- Seals the lid of an aluminium electronics box that sits in the bilge of a small sea craft.
- Datum: the middle of the box.
- Box rim: 160 × 220 outside with 6 mm corners, 146 × 206 inside with 15 mm corners.
- Lid: flat aluminium, 3 mm, same outline as the rim.
- Ten M3 screws enter blind holes in the rim: at (±74, ±104), (±76.5, ±35) and (0, ±106.5).
- Splashes and standing bilge water, salt; warm when the electronics work.
- The lid is opened for service now and then.
- 100 a year.

With only 7 mm of rim and screws in the middle of it, a cord in a groove would have no room beside the holes. A flat gasket uses the whole rim. I cut it by laser from soft 2 mm EPDM sheet, 40 Shore A, which stands salt water and warmth; at 100 a year it needs no die.

It covers the rim exactly, inside and out. The screw holes are 3.2 mm, so on the long sides 1.9 mm of rubber remains on each side of a hole. The inner strip is the one that seals: the screw holes are blind, so water that creeps down a thread still has to cross it.

The lid is drawn down until the rubber is 1.6 mm thick, a squeeze of 20 %. In a strip this wide and thin that takes about 1.5 MPa, over 5200 mm² of rubber 7.8 kN, or 0.8 kN a screw. Common sheet of 70 Shore A would need over three times as much, more than a stainless M3 screw bears. The screws are at most 74 mm apart, which helps the thin lid to press evenly between them. The rubber is loose, so it can be changed at service.

CAD program (build123d, mm):

```python
"""Box gasket."""

from build123d import *

RUBBER_SHEET = 2
BOX_SIZE = (160, 220, 56)
BOX_WALL = 7
BOX_R = 15
BOX_CORNER = 6


def corners(size, middle=(0, 0)):
    return [(middle[0] + i * size[0] / 2, middle[1] + j * size[1] / 2) for j in (-1, 1) for i in (-1, 1)]


def row_of(count, pitch):
    return [(k - (count - 1) / 2) * pitch for k in range(count)]


LID_SCREWS = corners([size - 2 * BOX_CORNER for size in BOX_SIZE[:2]]) + corners((BOX_SIZE[0] - BOX_WALL, 70)) + [(0, y) for y in row_of(2, BOX_SIZE[1] - BOX_WALL)]


def box_outline(inner=False):
    with BuildSketch(mode=Mode.PRIVATE) as outline:
        RectangleRounded(*[size - 2 * BOX_WALL * inner for size in BOX_SIZE[:2]], BOX_R if inner else BOX_CORNER)
    return outline.sketch


with BuildPart() as gasket:
    with BuildSketch():
        add(box_outline())
        add(box_outline(True), mode=Mode.SUBTRACT)
        with Locations(*LID_SCREWS):
            Circle(1.6, mode=Mode.SUBTRACT)
    extrude(amount=RUBBER_SHEET)

result = gasket.part
```
